- Job: share out the pull of four M6 screws that hold one end of a field robot's hollow cross beam, so that they don't bend its thin lower wall.
- Datum: a point on the inside of the lower wall, in the middle of the beam's width and 40 mm from its open end; x runs along the beam.
- Beam: inside 66 wide and 26 high, walls 2 thick. The part goes in through the open end.
- Screws: at x = ±27, y = ±25, heads 10 across, dropped in through holes in the upper wall. Below the wall they enter two supports, each 20 wide in y and centred on y = ±25.
- Load: up to 40 N m of twist about the beam's length when both tools hit stones.
- Outdoors, wet and dusty.
- 50 a year.

The twist is taken between two screw rows 50 mm apart: 40 / 0.05 = 800 N a row, or 400 N a screw. Each screw stands 8 mm in from the web, so the 2 mm wall alone would have to bend there.

A plate under all four heads joins them. At 4 mm it is eight times as stiff as the wall, since stiffness goes with the cube of thickness. It is 65 mm wide, which leaves 0.5 mm to each web and brings the support as near to the webs as it can come. At 70 mm long it reaches 8 mm past the screws and stays inside the beam's end.

The holes are 6.6 mm, the medium clearance for M6. The corners have a 3 mm radius. Everything lies in one plane, so the part is laser-cut from 5052 sheet, with no bend or machining, and anodised against the weather.

The model, in CadQuery:

```python
"""Beam spreader."""

import cadquery as cq


def pair(x, y):
    return [(-x, y), (x, y)]


def four(x, y):
    return pair(x, -y) + pair(x, y)


CLEAR = {3: 3.4, 4: 4.5, 5: 5.5, 6: 6.6, 8: 9, 10: 11}  # ISO 273 medium
SADDLE_T = 20
SADDLE_SCREW = 27
BEAM_W = 70
BEAM_SEAT = (BEAM_W - SADDLE_T) / 2
SPREADER_L, SPREADER_W, SPREADER_T = 70, 65, 4  # lies in the beam under the screws' heads, from web to web

SPREADER_SCREWS = four(SADDLE_SCREW, BEAM_SEAT)

result = (
    cq.Workplane("XY")
    .rect(SPREADER_L, SPREADER_W)
    .extrude(SPREADER_T)
    .edges("|Z")
    .fillet(3)
    .faces(">Z")
    .workplane(origin=(0, 0, SPREADER_T))
    .pushPoints(SPREADER_SCREWS)
    .hole(CLEAR[6])
)
```
